A wire harness runs through the hollow reducer of a robot's base joint, past a shaft that spins at up to 3,800 rpm. Something must keep the two apart.

Distances run from the face of the reducer's slow output, into the reducer.

- The output has a 36 mm bore, 8 mm long, and three M3 tapped holes on a 52 mm circle. It turns ±170°.
- The fast shaft follows, also with a 36 mm bore. On its end sits a pulley, whose screw heads leave 35 mm free; it ends at 86.5 mm.
- A rubber grommet in a fixed plate begins at 88.5 mm.
- The harness is 18.5 mm thick. It slides and twists as the joint turns, and is threaded in from the output's side.
- There is grease about. The part carries only the harness's light side push.
- 400 a year.

I fix the tube to the slow output, so the harness never rubs against anything that turns fast. Acetal is slippery, resists grease and is kinder to wire insulation than metal. It is turned from bar, and the three screw holes are drilled in a jig.

The tube is 33 mm outside and 29 mm inside. That leaves 1.5 mm to the shaft and 1 mm to the pulley's screw heads, and gives the 18.5 mm harness room to twist. The wall is 2 mm.

A 60 mm flange, 3 mm thick, takes the three screws. Below it a pilot 3 mm long, 0.1 mm under the 36 mm bore, centres the tube; a slope leads from it down to the tube.

The tube ends at 87.5 mm, 1 mm past the pulley and 1 mm before the grommet. The mouth at the flange has a 1.5 mm chamfer, so threading doesn't scrape the wires.

The model, in OpenSCAD:

```openscad
// Guard tube 32. z = 0 is the reducer's seat. The output's face, from which the brief measures, is at z = 48, and the brief's distances run from there toward -z.

$fn = 96;
eps = 0.01;

CLEAR_3 = 3.4;

// A hollow strain wave unit. z runs from its seat toward its output.
cover_h = 12;           // input cover, which is the pilot
out_h = 44;             // output
spigot_h = 4;
reducer_bore = 36;      // hollow wave generator
tube = [33, 29, 60];    // guard tube: outside, bore, flange

belt_face = 21;         // width of the teeth
belt_height = 22;       // from the motor's flange to the middle of the belt

// The bridge that holds a motor beside a reducer; it slides to tension the belt.
carrier_height = 38;

TUBE_FLANGE_T = 3;
TUBE_PILOT = [0.1, 3];  // pilot: play, length

belt_z = belt_height - cover_h - carrier_height;
pulley_front = belt_z - belt_face / 2;

outside = tube[0] / 2;
bore = tube[1] / 2;
flange = tube[2] / 2;
seat = out_h + spigot_h;
end = pulley_front - 1;
top = seat + TUBE_FLANGE_T;
pilot = (reducer_bore - TUBE_PILOT[0]) / 2;
step = seat - TUBE_PILOT[1];

module tube_holes() {
    for (k = [0 : 2])
        rotate([0, 0, 120 * k])
            translate([(tube[2] - 8) / 2, 0, seat - eps])
                cylinder(d = CLEAR_3, h = TUBE_FLANGE_T + 2 * eps);
}

// It turns with the reducer's output, and keeps the harness off the fast hollow shaft.
module tube_body() {
    rotate_extrude()
        polygon([
            [flange, top], [flange, seat], [pilot, seat], [pilot, step],
            [outside, step - pilot + outside], [outside, end],
            [bore + 0.5, end], [bore, end + 0.5], [bore, top - 1.5], [bore + 1.5, top]
        ]);
}

difference() {
    tube_body();
    tube_holes();
}
```
